A vacuum feedthrough's housing needs an end closure that carries four insulated conductors. The datum is the end face of the housing's neck.

- Neck: stainless, with a lip 27.5 mm in outside diameter and 0.8 mm thick. The joint must be gas-tight and put little heat into brazed seals nearby.
- Four metal sleeves, 4.45 mm across, pass through on a 7.9 mm square. Their 5.4 mm flanges rest on the closure's outer face, 7.7 mm from the datum, and need flat ground. Each is brazed in with 0.05 mm of play on the diameter.
- Load: 1 bar from outside, plus 10 N inward on each sleeve.
- Baked at 450 °C; vacuum inside.
- Must stay within a 32 mm circle.
- Quantity: 3,000 a year.

A cup drawn from 0.8 mm stainless 304 gives one thin wall throughout. Its rim matches the neck's lip in thickness and diameter, so the two edges melt together with a small weld.

The flanges reach 8.3 mm from the axis. With a 2 mm inside radius at the shoulder, a 24.5 mm cup keeps its face flat out to 9.45 mm, so every flange lies flat. The rim then stands out 1.5 mm.

The four 4.5 mm holes are drilled and reamed in one jig after drawing, because drawing would pull them out of place and out of round.

Air pressure gives 0.75 × 0.1 × (11.45/0.8)² = 15 MPa in a plain clamped disc, or 36 MPa with only 3.4 mm left of each 7.9 mm between holes. The sleeves' 40 N, acting 5.6 mm from the axis, brings that to about 90 MPa, still well below the 200 MPa or so at which annealed 304 yields cold.

The model, in OpenSCAD:

```openscad
// Cap.

$fn = 96;

WALL = 0.8;
RIM_D = 27.5;
RIM_BEND_R = 0.8;
RIM_EDGE_R = 0.35;
CAP_D = 24.5;
CAP_H = 7.7;
CAP_R = 2;  // inside the shoulder
CAP_HOLE_D = 4.5;
CENTRES = 7.9;
cap_r = (CAP_D - WALL) / 2;
eps = 0.01;

// Centres of the bends, as (r, z)
shoulder = [cap_r - WALL / 2 - CAP_R, CAP_H - WALL - CAP_R];
rim_bend = [cap_r + WALL / 2 + RIM_BEND_R, WALL + RIM_BEND_R];
rim_edge = [RIM_D / 2 - RIM_EDGE_R, WALL - RIM_EDGE_R];

function arc(centre, r, from, to, steps = $fn / 4) =
    [for (i = [0:steps])
        let (a = from + (to - from) * i / steps)
        centre + r * [cos(a), sin(a)]];

// A wall revolved about Z, with the upper edge of its rim rounded.
module thin_shell() {
    rotate_extrude()
        polygon(concat(
            [[0, CAP_H]],
            arc(shoulder, CAP_R + WALL, 90, 0),
            arc(rim_bend, RIM_BEND_R, 180, 270),
            arc(rim_edge, RIM_EDGE_R, 90, 0),
            [[RIM_D / 2, 0]],
            arc(rim_bend, RIM_BEND_R + WALL, 270, 180),
            arc(shoulder, CAP_R, 0, 90),
            [[0, CAP_H - WALL]]
        ));
}

module cap() {
    difference() {
        thin_shell();
        for (x = [-1, 1], y = [-1, 1])
            translate([x * CENTRES / 2, y * CENTRES / 2, -eps])
                cylinder(d = CAP_HOLE_D, h = CAP_H + 2 * eps);
    }
}

cap();
```
